- Lowest shell of a round indoor robot: closes the base from below and meets the drum above. Datum: the robot's axis at the floor, y forward.
- Base plate: radius 231, underside at z = 42, tapped M4 at (±195, 103), (±164, -152), (0, 101), (0, -180). The heads of its other screws hang down to z = 38.7.
- Drum: its rim is at z = 57.5, radius 238, with a rebate inside it, 3 high, that narrows from 236.4 to 236.1 in radius.
- Castors sweep 60 mm radius at (±65, 156) and (±84, -147).
- Wheels: 170 x 46 at x = ±180, axle 85 high; they fall 10 and rise 13. Brake housings, 86 across, reach x = ±220.
- Keep 30 mm free above the floor.
- Kicks, chair legs, mop water. Removed for service from below.
- 1,500 a year.

It is a shallow bowl with holes, all drawn in one direction, so a plain two-plate mould makes it in ABS. The sprue sits in the middle of the underside, where nobody looks.

The floor is 3 mm thick and lies 35 above the ground, so its top clears the screw heads under the plate by 0.7. Castor openings 124 across leave about 2 mm round the sweep. The wheel openings are 52 x 168: 3 mm beside the tyre, and still over 5 at its ends when the wheel hangs low. Shorter openings, 86 wide, clear the brake housings.

Six wells sink the M4 heads and bring the plastic up to the plate. Their holes are 5 mm, because the outer screws lie about 220 from the centre and 0.2 % of scatter in shrinkage is 0.44 mm.

A lip 3 high and about 1.5 thick rises inside the rim and centres the drum, so the seam stays even all round.

The model, in build123d:

```python
"""Skirt."""

import functools
import math
from build123d import *

WALL, THIN_WALL = 3, 2.5  # of the mouldings
DRAFT = 1.5
WELL_D = 9.5  # a sunk screw's pocket in a moulding
SHELL_HOLE = 5  # for the M4 screws, with room for the moulding's shrinkage
FLOOR_GAP, SEAM_Z = 35, 57
SKIRT_FOOT_R, SKIRT_R, SKIRT_LIP = 237, 238.5, 3
CHASSIS_Z = 42
SKIRT_SCREWS = [(s * x, y) for s in (-1, 1) for x, y in ((195, 103), (164, -152))] + [(0, -180), (0, 101)]
DUCT_X = 115
DUCT_Y = 157
FRONT_CASTOR = (65, 156)
REAR_CASTOR = (84, -147)
CASTOR_WELL_D = 124
TRACK = 360
WHEEL_OPENING, BRAKE_OPENING = (52, 168), (86, 56)  # in the skirt
MOTOR_SOCKET = (100, 80)
SLOPE = math.tan(math.radians(DRAFT))
REAR_CASTORS, FRONT_CASTORS, MOTOR_SOCKETS, DUCTS = ([(-x, y), (x, y)] for x, y in (REAR_CASTOR, FRONT_CASTOR, MOTOR_SOCKET, (DUCT_X, DUCT_Y)))
CASTORS = REAR_CASTORS + FRONT_CASTORS


def outline(*points):
    """A flat shape through (x, y) corners; a third number rounds that corner."""
    with BuildSketch() as shape:
        Polygon(*[p[:2] for p in points], align=None)
        for x, y, radius in (p for p in points if len(p) > 2):
            fillet(shape.vertices().sort_by_distance((x, y, 0))[0], radius)
    return shape.sketch


def turned(*points):
    """A solid of revolution about Z through (r, z) corners."""
    with BuildPart() as solid:
        with BuildSketch(Plane.XZ):
            add(outline(*points))
        revolve(axis=Axis.Z)
    return solid.part


def peg(d, start, end, draft=DRAFT):
    """A drafted round along Z: d across at start, narrowing toward end."""
    return turned((0, start), (d / 2, start), (d / 2 - abs(end - start) * math.tan(math.radians(draft)), end), (0, end))


def pad(width, length, corner, start, end, draft=DRAFT):
    """A drafted, rounded block along Z: width by length at start, narrowing toward end."""
    with BuildPart() as block:
        for z, less in ((start, 0), (end, abs(end - start) * math.tan(math.radians(draft)))):
            with BuildSketch(Plane.XY.offset(z)):
                RectangleRounded(width - 2 * less, length - 2 * less, corner - less)
        loft(ruled=True)
    return block.part


def well(d, mouth, floor, wall=0):
    """A screw's pocket, d across at its floor and opening toward its mouth; with a wall, the boss round it."""
    way = math.copysign(1, mouth - floor)
    return peg(d + 2 * wall + 2 * abs(mouth - floor) * SLOPE, mouth, floor - way * wall)


def set_at(places, shape, mode=Mode.ADD):
    """Adds a shape to the part in hand at each place, or cuts it away there."""
    with Locations(*places):
        add(shape, mode=mode)


def bore(places, d, start, end):
    """Cuts plain holes along Z from the part in hand."""
    set_at(places, turned((0, start), (d / 2, start), (d / 2, end), (0, end)), Mode.SUBTRACT)


SKIRT_LINE = [(0, FLOOR_GAP), (SKIRT_FOOT_R, FLOOR_GAP), (SKIRT_R, SEAM_Z)]


@functools.cache
def skirt_skin():
    with BuildPart() as skin:
        add(turned(SKIRT_LINE[0], (*SKIRT_LINE[1], 4), SKIRT_LINE[2], (0, SEAM_Z)))
        set_at(SKIRT_SCREWS, well(WELL_D, FLOOR_GAP, CHASSIS_Z - THIN_WALL), Mode.SUBTRACT)
    return skin.part


floor, inside, lip_top = FLOOR_GAP + WALL, SKIRT_R - WALL - 1, SEAM_Z + SKIRT_LIP
with BuildPart() as skirt:
    add(skirt_skin())
    add(turned((0, SEAM_Z), (inside + 1.5, SEAM_Z), (inside + 1.3, lip_top), (0, lip_top)))  # lip that centres the drum
    add(turned((0, floor), (inside - 0.6, floor, 1.5), (inside, lip_top), (0, lip_top)), mode=Mode.SUBTRACT)
    set_at(SKIRT_SCREWS, well(WELL_D, FLOOR_GAP + 1, CHASSIS_Z - THIN_WALL, THIN_WALL) - well(WELL_D, FLOOR_GAP, CHASSIS_Z - THIN_WALL))
    bore(SKIRT_SCREWS, SHELL_HOLE, FLOOR_GAP, CHASSIS_Z)
    set_at(CASTORS, peg(CASTOR_WELL_D, floor + 1, FLOOR_GAP - 1), Mode.SUBTRACT)
    for opening in (WHEEL_OPENING, BRAKE_OPENING):
        set_at([(-TRACK / 2, 0), (TRACK / 2, 0)], pad(*opening, 8, floor + 1, FLOOR_GAP - 1), Mode.SUBTRACT)

result = skirt.part
```
